The shoulder housing of a painting robot has a large service opening on a face that leans 52° from level. It needs a removable cover.

Coordinates lie in that face, x across and y up the slope. The rim's outer corners are (-137, -203), (163, -203), (163, 36), (122, 122), (62, 142), (0, 129), (-81, 85) and (-137, 0). The rim is 21 mm wide, 17.5 at the bottom, and carries a 1 mm gasket. Its M5 threads are at (-122, -192), (-25, -193), (50, -193), (148, -192), (152, -110), (153, -20), (138, 64), (102, 115), (24, 123), (-50, 91), (-109, 23), (-126, -58) and (-126, -137).

Motors and cables stand up to 50 mm out of the face around (-41, -100) and (62, -20). Inside pressure can reach 0.5 bar; outside there is paint mist and thinners. Liquid must be drainable. Yearly need: 300.

The opening is about 70,000 mm², so 0.5 bar pushes with 3.5 kN, or 270 N on each of 13 screws. The cover must be stiff at its rim and deep enough for the motors.

A sand casting in A356 gives a hollow, stepped shape at 300 a year with only a pattern. The flange is 7 mm thick, to press the gasket evenly between screws. The walls are 5 mm. The cover rises 71 mm and leaves 66 mm inside, or 59 under the deeper of the two round hollows in its top, over the motors' 50.

Flat facets lean in from every side, the steepest by 4 mm over 64 mm of height, so the pattern draws from the sand. They start 18 mm inside the rim's edge, which leaves a ledge for the screws. Each head bears on a spot face 10 mm across and 1 mm deep, as a cast skin is neither flat nor square. The joint face is milled. The cover has no drain of its own. A hole low in one side wall, at y = -155 and 19 mm out of the face, would lie 32 mm higher than the cover's lowest inside edge, and from that edge liquid runs on over the rim into the housing. So the drain is asked of the housing's designer: an M8 hole through the housing's side wall, level with its lowest inside floor and shut by a sealed screw plug. Until the housing has it, liquid cannot be drained, so this must be settled before the cover is made. White paint protects the outside.

The part in build123d (millimetres):

```python
"""Shoulder cover."""

import math
from functools import cache
from typing import NamedTuple
from build123d import *

THREAD = {3: (0.5, 3.4, 5.5), 4: (0.7, 4.5, 7), 5: (0.8, 5.5, 8.5), 6: (1, 6.6, 10), 8: (1.25, 9, 13), 10: (1.5, 11, 16), 12: (1.75, 13.5, 18), 16: (2, 18, 24)}
FINE_PITCH = 1
DRILL_POINT, DOT_POINT = 140, 118
LEAD_IN = 0.5
SPOT_DEPTH = 1
SPOT_SOCKET = 10
DRAFT = 1.5


class Holes(NamedTuple):
    """Like holes. kind: tap, fine (tap), clear, sunk or countersunk for a screw of size d; drill, ream, dot or spot (face) of diameter d. at: each mouth, z out of the metal."""
    kind: str
    d: float
    depth: float
    at: list


def sin(a):
    return math.sin(math.radians(a))


def tan(a):
    return math.tan(math.radians(a))


def up(z):
    return Pos(0, 0, z)


def down(z):
    return Pos(0, 0, z) * Rot(180, 0, 0)


def on(face, points):
    return [face * Pos(*p) for p in points]


def thread_pitch(kind, d):
    return FINE_PITCH if kind == "fine" else THREAD[d][0]


def hole_section(kind, d, depth):
    """Half the section of one hole, from its mouth down."""
    point = tan(90 - (DOT_POINT if kind == "dot" else DRILL_POINT) / 2)
    if kind in ("tap", "fine"):
        pitch = thread_pitch(kind, d)
        core, drilled = round(d - pitch + 0.01, 1) / 2, depth + 3 * pitch
        return [(0, 0), (d / 2, 0), (d / 2, -depth), (core, -depth), (core, -drilled), (0, -drilled - core * point)]
    if kind in ("drill", "ream", "dot"):
        return [(0, 0), (d / 2, 0), (d / 2, -depth), (0, -depth - d / 2 * point)]
    if kind == "spot":  # the cutter also clears a wall or fillet that rises beside the mouth
        return ring(0, d / 2, -depth, d)
    r, head = THREAD[d][1] / 2, THREAD[d][2] / 2 + 0.75
    mouth = {"clear": [(r, 0)], "sunk": [(head, 0), (head, -sunk(d)), (r, -sunk(d))], "countersunk": [(1.12 * d, 0), (r, r - 1.12 * d)]}[kind]
    return [(0, 0), *mouth, (r, -depth), (0, -depth)]


def sunk(d):
    return d + 0.4


def half_section(points):
    """A sketch in the XZ plane through (r, z); a third number is the radius of the arc that ends there."""
    with BuildSketch(Plane.XZ) as sketch:
        with BuildLine():
            for a, b in zip(points, points[1:] + points[:1]):
                RadiusArc(a[:2], b[:2], b[2]) if len(b) > 2 else Line(a[:2], b[:2])
        make_face()
    return sketch.sketch


def ring(bore, outside, z0, z1):
    return [(bore, z0), (outside, z0), (outside, z1), (bore, z1)]


def outline(points, r=0, face=Location()):
    """A polygon on a face with rounded corners; a third number is that corner's own radius."""
    with BuildSketch(Plane(face)) as sketch:
        Polygon(*(p[:2] for p in points), align=None)
        for p in points:
            if radius := p[2] if len(p) > 2 else r:
                fillet(sketch.vertices().sort_by_distance(p[:2])[0], radius)
    return sketch.sketch


def disc(r, face=Location(), centre=(0, 0)):
    with BuildSketch(Plane(face)) as sketch:
        with Locations(centre):
            Circle(r)
    return sketch.sketch


def inset(points, by):
    """A counter-clockwise polygon with each side moved in; by is one distance or one for each side."""
    sides = []
    for k, (a, b) in enumerate(zip(points, points[1:] + points[:1])):
        along = (Vector(*b[:2]) - Vector(*a[:2])).normalized()
        sides.append((Vector(*a[:2]) + Vector(-along.Y, along.X) * (by[k] if isinstance(by, list) else by), along))
    return [tuple(p + u * ((q - p).cross(v).Z / u.cross(v).Z))[:2] for (p, u), (q, v) in zip(sides[-1:] + sides[:-1], sides)]


@cache
def hole_shape(kind, d, depth):
    with BuildPart() as hole:
        revolve(half_section(hole_section(kind, d, depth)), Axis.Z)
        if kind == "countersunk":
            extrude(disc(1.12 * d), LEAD_IN)
    return hole.part


def drill(*patterns):
    """Cuts the holes in the part that is being built."""
    for holes in (p for p in patterns if p.at):
        with Locations(*holes.at):
            add(hole_shape(*holes[:3]), mode=Mode.SUBTRACT)


SHOULDER = [(-137, -163, 14), (163, -163, 14), (163, 40, 40), (122, 108, 40), (62, 124, 60), (0, 114, 60), (-81, 79, 40), (-137, 12, 24)]  # the housing seen from the side: x, upright height, corner radius
RIM_SLOPE = 52
RIM_THROUGH = (0, -26, 12)
RIM_BOTTOM = -203
RIM = [(x, max((z - RIM_THROUGH[2]) / sin(RIM_SLOPE), RIM_BOTTOM)) for x, z, _ in SHOULDER]
RIM_SCREWS = [(-122, -192), (-25, -193), (50, -193), (148, -192), (152, -110), (153, -20), (138, 64), (102, 115), (24, 123), (-50, 91), (-109, 23), (-126, -58), (-126, -137)]
COVER_FLANGE, COVER_HEIGHT, COVER_WALL = 7, 71, 5
COVER_FACETS = [66, 4, 22, 48, 52, 46, 31, 4]  # how far each side leans in, from the bottom one counter-clockwise to the one at x = -137
SCOOPS = [((118, -44), 32, 7), ((126, -8), 22, 4)]  # place, radius and depth


def scoop(wall):
    """Cuts the two round hollows in the cover's top, near its side at x = 163, moved in by wall."""
    for place, r, depth in SCOOPS:
        with Locations(Pos(*place, COVER_HEIGHT + r - depth) * Rot(0, 90, 0)):
            Sphere(r + wall, mode=Mode.SUBTRACT)


def shoulder_cover_body(stock=0):
    foot = inset(RIM, 18)
    with BuildPart() as body:
        loft([outline(foot, face=up(COVER_FLANGE)), outline(inset(foot, COVER_FACETS), face=up(COVER_HEIGHT))], ruled=True)
        fillet(body.edges().filter_by(lambda e: e.center().Z > COVER_FLANGE + 1), 5)
        extrude(outline(inset(RIM, 1 - stock * tan(DRAFT)), 18, up(-stock)), COVER_FLANGE + stock, taper=DRAFT)
        fillet(body.faces().filter_by(Plane.XY).sort_by(Axis.Z)[1].outer_wire().edges(), 1.5)
        fillet(body.faces().filter_by(Plane.XY).sort_by(Axis.Z)[1].inner_wires()[0].edges(), 2)
        scoop(0)
    return body.part


def shoulder_cover_room(stock=0):
    rise, foot = COVER_HEIGHT - COVER_FLANGE, inset(RIM, 18)
    rings = [outline(inset(foot, [COVER_WALL * math.hypot(1, lean / rise) + lean * (z - COVER_FLANGE) / rise for lean in COVER_FACETS]), 4, up(z)) for z in (COVER_FLANGE - 3, COVER_HEIGHT - COVER_WALL)]
    with BuildPart() as room:
        loft(rings, ruled=True)
        fillet(room.faces().sort_by(Axis.Z)[-1].edges(), 3)
        extrude(rings[0], -COVER_FLANGE + 3 - stock, taper=-3)
        scoop(COVER_WALL)
    return room.part


SHOULDER_COVER_HOLES = Holes("clear", 5, COVER_FLANGE, on(down(0), [(x, -y) for x, y in RIM_SCREWS]))
SHOULDER_COVER_SEATS = Holes("spot", SPOT_SOCKET, SPOT_DEPTH, on(up(COVER_FLANGE), RIM_SCREWS))

with BuildPart() as cover:
    add(shoulder_cover_body())
    add(shoulder_cover_room(), mode=Mode.SUBTRACT)
    drill(SHOULDER_COVER_HOLES, SHOULDER_COVER_SEATS)

result = cover.part
```
